Four identical cross rods join the two side plates of a quadcopter's camera pod and carry the shell between them.

- The plates' inner faces are 28 mm apart. The rod sets this distance.
- Each plate is 2 mm thick and is held by an M3 x 8 screw in each end of the rod.
- The rod is pushed sideways through 5.3 mm bores in a printed shell, which should hang on it with little play.
- Two of the four also pass through soft eyes of 4.8 mm bore, which must grip them by 0.2 mm.
- The pod takes the first blow in many crashes, and its screws are undone for repairs again and again.
- Keep it light: every gram flies.
- 1,600 a year.

The bores settle the diameter: 5 mm slides through the shell with 0.3 mm of play and is 0.2 mm tight in the soft eyes. A plain round rod also passes through both without having to be turned to an angle.

It is turned from 6061-T6 bar. Aluminium keeps it light and holds a thread through repeated repairs better than a plastic rod would. The length is 28 mm, and the faced ends set the plates' spacing.

An M3 x 8 screw through a 2 mm plate reaches 6 mm into the rod, twice its own diameter. Each end is threaded 8 mm deep, so the screw clamps before it runs out of thread, and the tapping drill goes 2 mm further to give the tap room. This leaves 8 mm solid in the middle and 1 mm of wall round the thread. Chamfers of 0.2 mm on the ends help the rod enter the eyes.

CAD program (build123d, mm):

```python
"""Cross standoff."""

from build123d import *

BAY_W = 28
CROSS_D, CROSS_THREAD = 5, 8
UP = (Align.CENTER, Align.CENTER, Align.MIN)
DOWN = (Align.CENTER, Align.CENTER, Align.MAX)

with BuildPart() as standoff:
    Cylinder(CROSS_D / 2, BAY_W, align=UP)
    chamfer(standoff.edges().filter_by(GeomType.CIRCLE), 0.2)
    with Locations(Plane.XY.offset(BAY_W), -Plane.XY):
        Cylinder(1.5, CROSS_THREAD, align=DOWN, mode=Mode.SUBTRACT)  # M3
        Cylinder(1.25, CROSS_THREAD + 2, align=DOWN, mode=Mode.SUBTRACT)

result = standoff.part
```
